A drone's battery cells form a block that must not rattle in its plastic box. Soft pieces near the top, one on each side of the block, hold it; others do the same lower down. 80,000 of the upper ones a year, four in each battery.

- Block: 116 x 251 mm, 10.1 kg, 240 mm high. Pieces are stuck to its sides before it is lowered into the box.
- Gap between block and box at the mouth, 282 mm up: 7.4 mm at the long sides, 7.9 mm at the short ones.
- The walls lean in by 0.7°. At a height of 200 mm the gaps are 6.4 and 6.9 mm.
- One piece should fit all four sides.
- Sideways load at 2 g: about 100 N on one upper piece.
- Dry, but warm from the cells, which swell a little with age.

The gap differs from side to side and narrows downward, so the piece has to give. Closed-cell foam does that, and also yields when the cells swell. Flat pieces are cut from sheet with a steel-rule die, which is cheap even for 80,000 a year.

The thickness is 8 mm. At the box's mouth that is only 0.1 to 0.6 mm more than the gap, so the block goes in easily. It tightens on the way down: with the pad's middle at 200 mm, the foam is squeezed by 1.6 mm at the long sides and 1.1 mm at the short ones, or 20 and 14 %.

A size of 100 x 50 mm fits the block's 116 mm side as well as the long one. 100 N on 5,000 mm² is 0.02 MPa; how far the foam gives under that, warm and aged, is to be tested. The corners are rounded to 5 mm so that they don't peel.

The model, in CadQuery:

```python
"""Upper cell pad: y is the height above the box's underside, z points from the block to the box's wall."""

import cadquery as cq

WIDTH, HEIGHT, THICKNESS = 100, 50, 8  # the box's leaning walls squeeze it by 14 to 23 %
MIDDLE = 200
CORNER_RADIUS = 5

result = (
    cq.Workplane("XY", origin=(0, MIDDLE, 0))
    .rect(WIDTH, HEIGHT)
    .extrude(THICKNESS)
    .edges("|Z")
    .fillet(CORNER_RADIUS)
)
```
